Design the bar that joins ankle and knee joint on the inner side of a leg brace. Datum: the ankle pivot's height and the leg-side face of the bar there; heights go up, offsets toward the other leg.

- Ankle seat: 20 mm wide, 5 mm deep, from 28 to 62 mm up, M5 screws at 36 and 54.
- Knee seat: the same section, offset 65 mm, from 340 to 374 mm up, screws at 348 and 366.
- Calf band: riveted to the leg-side face at 266 mm up, offset 40 mm. The face there leans 9 degrees toward the other leg as it rises. Two 4 mm rivets, 8 mm either side of the middle.

The bar carries 50 N m fore and aft at the knee and 40 at the ankle. It meets sweat, and mass matters. Each is fitted to a tracing; 240 a year.

Both seats call for a 20 x 5 mm section, and mass calls for aluminium. In 7075-T6, 50 N m edge-on gives about 155 MPa at the knee's screw hole.

The crank is worse. From the ankle seat the bar leans 12 degrees, then 9 along the calf band, then 26 up to the knee seat. In that last part the load becomes 45 N m of bending and 22 N m of twist, at most about 300 MPa together, against a yield near 500.

Flat bar with 1.5 mm rounded edges is bent to the tracing and then drilled in a jig, so the holes stay true to the seats. Bends have a 32 mm radius at mid-thickness, because this alloy cracks in tight ones.

Each end is milled to 19.9 mm over 35 mm, to slide into its seat without rocking. Screw holes are 5.5 mm and rivet holes 4.1 mm. Anodising protects it from sweat.

The part in build123d (millimetres):

```python
"""Inner shank upright, in the front view: Y goes up, and offsets toward the other leg run along -X.

The part's origin is the brief's datum; the heights and places below count from the floor and the wearer's middle.
"""

import math
from collections import namedtuple
from build123d import *

ANKLE_Z = 83
SHANK = 398
KNEE_Z = ANKLE_Z + SHANK
KNEE_X, KNEE_HALF = 128, 65  # middle of the knee, and from there to the inside of each upright
ANKLE_X, ANKLE_HALF = 181, 53  # middle of the ankle, and from there to the inside of each upright
OUTER_X = KNEE_X + KNEE_HALF
SPLAY = 9  # the shank leans out by this angle
BAR_W, BAR_T, BAR_EDGE, BAR_BEND = 20, 5, 1.5, 32
BAR_RUN = 9  # from a seat to the first corner of its bar
SEAT_LEN = 34
SEAT_HOLES = (8, 26)
SEAT_PLAY = 0.1
BAR_END_W, BAR_END_LEN, BAR_RUN_OUT = BAR_W - SEAT_PLAY, SEAT_LEN + 1, 5  # a seated end is milled to fit, and the cut runs out in this radius
M5_CLEAR = 5.5
RIVET_D = 4
RIVET_HOLE = 4.1
TONGUE_SEAT = 24
ANKLE_SEAT = 28
Cuff = namedtuple("Cuff", "half height rise reach band")
GREEN = Cuff(57, 54, 0, 22, 32)
GREEN_Z = 367
BAND_EDGE = 2 * RIVET_D
CORNER = 4
Run = namedtuple("Run", "at heading length curve")
Strip = namedtuple("Strip", "course start end lift thick")


def way(angle):
    return Vector(math.cos(angle), math.sin(angle))


def course(*corners):
    """Runs through corners (x, y) and (x, y, radius)."""
    points = [Vector(*c[:2]) for c in corners]
    headings = [math.atan2((b - a).Y, (b - a).X) for a, b in zip(points, points[1:])]
    runs, at = [], points[0]
    for corner, point, heading, onward in zip(corners[1:], points[1:], headings, headings[1:] + headings[-1:]):
        turn, radius = (onward - heading + math.pi) % math.tau - math.pi, corner[2] if len(corner) > 2 else 0
        tangent = radius * math.tan(abs(turn) / 2)
        straight = (point - at).dot(way(heading)) - tangent
        assert straight > -1e-6, f"no room for the bend at {corner}"
        if straight > 1e-6:
            runs.append(Run(at, heading, straight, 0))
        if radius:
            arc = Run(point - way(heading) * tangent, heading, radius * abs(turn), math.copysign(1 / radius, turn))
            if runs and math.isclose(runs[-1].curve, arc.curve):
                runs[-1] = runs[-1]._replace(length=runs[-1].length + arc.length)
            else:
                runs.append(arc)
        at = point + way(onward) * tangent
    return tuple(runs)


def length(runs):
    return sum(run.length for run in runs)


def spot(runs, s, lift=0.0, z=0.0):
    """The plane at s along a course and lift to its right: x onward, y up, z outward."""
    for run in runs[:-1]:
        if s <= run.length:
            break
        s -= run.length
    else:
        run = runs[-1]
    turn = s * run.curve
    at = run.at + way(run.heading + turn / 2) * (2 * math.sin(turn / 2) / run.curve if run.curve else s)
    out = way(run.heading + turn - math.pi / 2)
    return Plane(at + out * lift + Vector(0, 0, z), x_dir=way(run.heading + turn), z_dir=out)


def spans(strip):
    """The stretch of each run that a strip covers: from, to, curvature."""
    s, out = 0, []
    for run in strip.course:
        a, b = max(s, strip.start), min(s + run.length, strip.end)
        if b - a > 1e-6:
            out.append((a, b, run.curve))
        s += run.length
    return out


def side_line(strip, lift):
    with BuildLine() as line:
        for a, b, curve in spans(strip):
            start, middle, end = (spot(strip.course, s, lift).origin for s in (a, (a + b) / 2, b))
            ThreePointArc(start, middle, end) if curve else Line(start, end)
    return line.line


def whole(runs, thick, lift=0):
    return Strip(runs, 0, length(runs), lift, thick)


Bar = namedtuple("Bar", "strip holes")  # holes: (distance along the bar, diameter, tapped)
LEAN = way(math.radians(SPLAY))  # across the calf band, whose sizes are in GREEN
ALONG = way(math.radians(SPLAY + 90))
KNEE_CORNER = KNEE_Z - TONGUE_SEAT - SEAT_LEN - BAR_RUN
GREEN_OUTER = Vector(OUTER_X + (KNEE_CORNER - GREEN_Z) * math.tan(math.radians(SPLAY)), GREEN_Z)
GREEN_AT = GREEN_OUTER - LEAN * GREEN.half


def bar(corners, side, origin, holes, thick=BAR_T, bend=BAR_BEND):
    """corners: of the face toward the body, going up; side: 1 if the bar lies outward of it; holes: (height, diameter, tapped)."""
    points = [Vector(*c) - Vector(*origin) for c in corners]
    turns = [(b - a).cross(c - b).Z for a, b, c in zip(points, points[1:], points[2:])]
    bends = [(p.X, p.Y, bend - math.copysign(thick / 2, side * turn)) for p, turn in zip(points[1:], turns)]
    runs = course(tuple(points[0])[:2], *bends, tuple(points[-1])[:2])

    def along(z):
        return next(length(runs[:k]) + (z - run.at.Y) / math.sin(run.heading) for k, run in reversed(list(enumerate(runs))) if run.at.Y <= z)

    return Bar(whole(runs, thick, min(0, side * thick)), [(along(z - origin[1]), d, tapped) for z, d, tapped in holes])


def end_holes(z, toward):
    return [(z + toward * hole, M5_CLEAR, False) for hole in SEAT_HOLES]


def band_rivets(cuff):
    return BAND_EDGE - cuff.band / 2, cuff.band / 2 - BAND_EDGE


def band_holes(cuff, z, lean=1):
    return [(z + at * lean, RIVET_HOLE, False) for at in band_rivets(cuff)]


def shank_bar(side):
    low, high, foot, knee = ANKLE_Z + ANKLE_SEAT, KNEE_Z - TONGUE_SEAT, ANKLE_X + side * ANKLE_HALF, KNEE_X + side * KNEE_HALF
    cuff = GREEN_AT + LEAN * side * GREEN.half
    if side > 0:
        corners = [(foot, KNEE_CORNER - (foot - knee) / math.tan(math.radians(SPLAY)))]
    else:
        corners = [(foot, low + SEAT_LEN + BAR_RUN), *(tuple(cuff + ALONG * at)[:2] for at in (-GREEN.height / 2, GREEN.band / 2 + CORNER))]
    return bar([(foot, low), *corners, (knee, KNEE_CORNER), (knee, high)], side, (foot, ANKLE_Z), end_holes(low, 1) + band_holes(GREEN, cuff.Y, ALONG.Y) + end_holes(high, -1))


INNER_SHANK = shank_bar(-1)


def end_cuts(shape):
    """What comes off both edges of each end that goes into a seat."""
    strip = shape.strip
    ends = [s for s, (_, diameter, _) in ((0, shape.holes[0]), (length(strip.course), shape.holes[-1])) if diameter == M5_CLEAR]
    with BuildPart() as cuts:
        with BuildSketch(*[spot(strip.course, s, strip.lift + strip.thick / 2) for s in ends]):
            with GridLocations(0, BAR_END_W + 2 * BAR_RUN_OUT, 1, 2):
                SlotCenterToCenter(2 * BAR_END_LEN, 2 * BAR_RUN_OUT)
        extrude(amount=strip.thick, both=True)
    return cuts.part


shape = INNER_SHANK

strip = shape.strip
middle = strip.lift + strip.thick / 2
with BuildPart() as part:
    with BuildSketch(spot(strip.course, 0, middle) * Rot(0, 90, 0)):
        RectangleRounded(strip.thick, BAR_W, BAR_EDGE)
    sweep(path=side_line(strip, middle))
    for s, diameter, _ in shape.holes:
        with Locations(spot(strip.course, s, middle)):
            Hole(diameter / 2, strip.thick)
    add(end_cuts(shape), mode=Mode.SUBTRACT)

result = part.part
```
